Two of these, alike on both sides, guide a robot's sliding hood without grease; 600 are needed a year. Each is held to the rear of the hood's edge by two M3 x 16 screws 28 mm apart along the travel, with 7.4 mm of each reaching into the part, and it engages a slot 6.6 mm wide, curved along the travel to a radius of 3483 mm, in a 2 mm steel sheet: the slot's middle lies 11.4 mm behind the mounting face, and the sheet's near face 9 mm outboard of the screw line. Beyond the sheet, 19 mm outboard, a lifting strip pulling 10 N and a ring magnet are fixed from the rear by one M3 screw. The part also houses a felt plug 10 x 8 mm and its spring (9.4 mm outside, 11 mm long when fitted), which rub on the sheet across a gap of 1.5 mm; the shut hood may load the slot's end with 50 N.

Acetal slides dry on painted steel and takes threads, so one milled block can be guide, anchor and brake housing. At 600 a year a mould isn't worth its cost.

The body is 50 mm long, 28 deep and 19.5 wide. Its outer face stands 1.5 mm off the sheet, which leaves the hood its side play.

A tongue 6 mm thick stands 17 mm out of the body and passes the slot with 0.5 mm of play: the slot is 0.6 mm wider, and its curve takes 0.1 mm over the tongue's length. It is as long as the body, so it resists tilting. Its ends have 1 mm corners, so 50 N presses on 4 x 2 mm of the slot's end with 6 MPa. An M3 thread through the tongue, 19 mm outboard, takes strip and magnet.

The brake's bore is 10.2 mm in diameter and 17.2 deep. Plug and spring need 19 mm; the 1.5 mm gap and 0.3 mm of extra squeeze make up the difference. A floor of 2.3 mm remains behind the spring.

The part in CadQuery (millimetres):

```python
"""Hood slider, lying on its back: the origin is on the mounting face, midway between the two screws; x points outboard, y along the travel and z to the front."""

import cadquery as cq

PITCH = {2: 0.4, 2.5: 0.45, 3: 0.5, 4: 0.7, 5: 0.8, 6: 1, 8: 1.25, 14: 1}  # ISO metric coarse, and M14 fine

POST_X = 302
LINER_T = 2
HOOD_T = 4
LINER_X = POST_X - LINER_T
SIDE_PLAY = 1.5
STILE_FRONT = 3
STILE_REAR = 1.5
STILE_BACK = HOOD_T + 0.1 + STILE_REAR
STILE_T = STILE_FRONT + STILE_BACK
SLIDER_X = 291
SLIDER_LONG = 50
SLIDER_DEEP = 28
SLIDER_WIDE = 19.5
SLOT_INSET = 17
SLIDER_FACE = LINER_X - SIDE_PLAY - SLIDER_X
SCREW_D, SCREW_LENGTH = 3, 16
SCREW_AT = [(0, -14), (0, 14)]
SCREW_START = 0.05
BRAKE_PAD, BRAKE_SQUEEZE, BRAKE_SPRING = (10, 8), 0.3, (9.4, 0.9, 11, 22)  # a felt plug slides in each slider, and its spring presses it on the liner with 17 N
BRAKE_DEEP = BRAKE_SPRING[2] + BRAKE_PAD[1] - BRAKE_SQUEEZE - SIDE_PLAY
BRAKE_AT = (SLIDER_FACE, 0, -21)
TONGUE_T, TONGUE_LONG = 6, 17

middle = STILE_BACK - SLOT_INSET
ANCHOR = (19, 0, middle + TONGUE_T / 2)  # on the tongue, beyond the sheet: the lifting strip's end tab and the ring magnet
thread_deep = round(SCREW_LENGTH + 2 * PITCH[SCREW_D], 1) - STILE_T

tongue = (
    cq.Workplane("YZ", origin=(SLIDER_FACE, 0, middle))
    .rect(SLIDER_LONG, TONGUE_T)
    .extrude(TONGUE_LONG)
    .edges("|X")
    .fillet(1)
)

slider = (
    cq.Workplane("YZ", origin=(SLIDER_FACE - SLIDER_WIDE, 0, -SLIDER_DEEP / 2))
    .rect(SLIDER_LONG, SLIDER_DEEP)
    .extrude(SLIDER_WIDE)
    .edges("|X")
    .fillet(1)
    .union(tongue)
)

# Blind tapped holes for the mounting screws
slider = (
    slider.copyWorkplane(cq.Workplane("XY", origin=(0, 0, SCREW_START)))
    .pushPoints(SCREW_AT)
    .hole(SCREW_D, thread_deep)
)
slider = (
    slider.copyWorkplane(cq.Workplane("XY", origin=(0, 0, SCREW_START)))
    .pushPoints(SCREW_AT)
    .hole(SCREW_D - PITCH[SCREW_D], thread_deep + 2 * PITCH[SCREW_D])
)

# Tapped hole through the tongue
slider = slider.copyWorkplane(cq.Workplane("XY", origin=ANCHOR)).hole(SCREW_D, TONGUE_T)

# Brake plug and its spring
slider = slider.copyWorkplane(cq.Workplane("YZ", origin=BRAKE_AT)).hole(BRAKE_PAD[0] + 0.2, BRAKE_DEEP)

result = slider
```
